A peristaltic pump head and its gearmotor, 0.3 kg together, need a common carrier that lies flush in the wall of a laboratory cabinet, in a pocket 88.2 x 106.2 mm with 4.6 mm corners and 1.5 mm depth. From the pocket's middle (x right, y up), the motor behind is 37 mm across, with a 12 mm centring boss at 0/0 and M3 threads at 0/15.5 and 0/-15.5; the head in front covers x -32 to 42 and y -28 to 28, with M3 threads in its back at -22/25 and 22/-25, and the wall has 6 mm holes at 0/46 and 0/-46 beside a 78 x 76 mm opening. The motor turns with up to 0.6 N m, the front is wiped with ethanol, and with three in each cabinet 900 are made a year.

Everything here is flat and fixed by hole positions, so the plate is laser-cut from 1.5 mm DC01 steel, tumbled and powder-coated. That thickness fills the pocket's depth and brings the front flush. At 87 x 105 mm with 4 mm corners it has 0.6 mm of play all round, enough for the coating and the tolerance of the wall.

The 12.4 mm middle hole centres the motor's boss. Four 3.4 mm holes pass the M3 screws: two from the front into the motor, which the head then covers, and two from behind into the head. The latter sit 33 mm from the middle, well outside the motor's 18.5 mm radius, so a screwdriver reaches them.

There are no holes at y ±46. Studs welded to the back there go through the wall, and the front stays closed for wiping. The motor's torque doesn't load them, since motor and head are screwed to the same plate and their reactions cancel in it. Even if the studs had to hold all of it, over their 92 mm spacing it would put only 0.6 / 0.092 = 6.5 N on each.

The part in OpenSCAD (millimetres):

```openscad
// Pump plate.

$fn = 96;

SHEET = 1.5;
PUMP_PLATE = [87, 105];
GEARMOTOR_PITCH = 31;
HEAD_SCREWS = [[-22, 25], [22, -25]];        // from behind the plate
eps = 0.01;

// A rectangle with round corners, extruded.
module pad(size, r, depth) {
    linear_extrude(depth)
        offset(r)
            square([size[0] - 2 * r, size[1] - 2 * r], center = true);
}

module pierce(d, at, depth = SHEET) {
    for (p = at)
        translate([p[0], p[1], -depth - eps])
            cylinder(d = d, h = depth + 2 * eps);
}

GEARMOTOR_SCREWS = [for (s = [-1, 1]) [0, s * GEARMOTOR_PITCH / 2]];

difference() {
    translate([0, 0, -SHEET])
        pad(PUMP_PLATE, 4, SHEET);
    pierce(12.4, [[0, 0]]);
    pierce(3.4, concat(GEARMOTOR_SCREWS, HEAD_SCREWS));
}
```
